A gimbal's roll motor needs a wall to stand on, under the pan stage's top plate. Measure from the roll axis, on the motor's mounting face. The plate's underside is 32 mm above, with M3 clearance holes at ±8 and ±22 mm across, 4 mm behind the mounting face. The motor's base has four M3 threads at 45° on a 40 mm circle and a 24 mm bearing at its middle, with cables passing through its hollow shaft; its own lead comes out 22 mm below the axis. A housing, 64 mm wide inside and with its floor 32 mm below the axis, encloses the wall and is screwed to its sides at 21 mm above and 20 mm below, also 4 mm behind the mounting face.

The motor carries 1.27 kg, centred 60 mm in front of the mounting face, through landings of 20 g, and turns it with up to 2.7 N·m. 40 a year.

The hanging mass tries to tip this wall off the plate above. At 20 g it is 250 N x 68 mm = 17 N·m about the wall's rear edge, 8 mm behind the mounting face. The top screws resist that with only 4 mm of leverage, from the middle of the wall to its rear edge, so each of the four pulls with about 1.1 kN. M3 screws stand that, and 8 mm of thickness leaves 2.5 mm of metal on either side of their threads.

I mill it from 6061-T6 flat bar, 63.4 x 61 mm, which clears the housing by 0.3 mm a side. The edges are then tapped in a jig, four holes on top and two in each side.

A 26 mm bore clears the motor's bearing and leads cables into the hollow shaft. An 8 mm hole below it takes the motor's own lead.

CAD program (FreeCAD, mm):

```python
"""Roll bulkhead. The roll motor's base seats on z = 0, about the origin; y is up"""

import math
import FreeCAD as App
import Part
from FreeCAD import Vector

M3_CLEAR = 3.4
TAP_DRILL = {3: 2.5, 4: 3.3, 5: 4.2}
M3_SHORT = 6
DRILL_PAST = 2


def ring_of(circle, count, start=0):
    angles = [math.radians(start + 360 / count * k) for k in range(count)]
    return [(circle / 2 * math.cos(a), circle / 2 * math.sin(a)) for a in angles]


ROLL_MOTOR_BASE_HOLES = ring_of(40, 4, 45)
ROLL_DROP = 32
BOX_SCREW_Z = (-20, 21)
BULKHEAD_T = 8
BULKHEAD_W = 63.4
BULKHEAD_DROP = 29
BULKHEAD_SCREWS, BULKHEAD_BORE, BULKHEAD_WAY, BULKHEAD_WAY_Y = (-22, -8, 8, 22), 26, 8, -22
X = Vector(1, 0, 0)
Y = Vector(0, 1, 0)


def holes(shape, points, d):
    """Round holes through the plate."""
    return shape.cut([Part.makeCylinder(d / 2, BULKHEAD_T, Vector(x, y, -BULKHEAD_T)) for x, y in points])


def drilled(shape, places, d, depth):
    return shape.cut([Part.makeCylinder(d / 2, depth, point, way * -1) for point, way in places])


def tapped(shape, places, d, depth, past=DRILL_PAST):
    """Blind threads, with the tap drill running on below them."""
    shape = drilled(shape, places, d, depth)
    return drilled(shape, places, TAP_DRILL[d], depth + past)


# Each thread is a point on the rim and the way out of the plate
BULKHEAD_THREADS = [(Vector(x, ROLL_DROP, -BULKHEAD_T / 2), Y) for x in BULKHEAD_SCREWS] + [
    (Vector(side * BULKHEAD_W / 2, y, -BULKHEAD_T / 2), X * side)
    for side in (-1, 1) for y in BOX_SCREW_Z]

bulkhead = Part.makeBox(BULKHEAD_W, ROLL_DROP + BULKHEAD_DROP, BULKHEAD_T,
                        Vector(-BULKHEAD_W / 2, -BULKHEAD_DROP, -BULKHEAD_T))
bulkhead = bulkhead.makeFillet(2, [e for e in bulkhead.Edges if e.BoundBox.ZLength > BULKHEAD_T / 2])
bulkhead = holes(bulkhead, [(0, 0)], BULKHEAD_BORE)
bulkhead = holes(bulkhead, [(0, BULKHEAD_WAY_Y)], BULKHEAD_WAY)
bulkhead = holes(bulkhead, ROLL_MOTOR_BASE_HOLES, M3_CLEAR)
bulkhead = tapped(bulkhead, BULKHEAD_THREADS, 3, M3_SHORT)

result = bulkhead
Part.show(result)
```
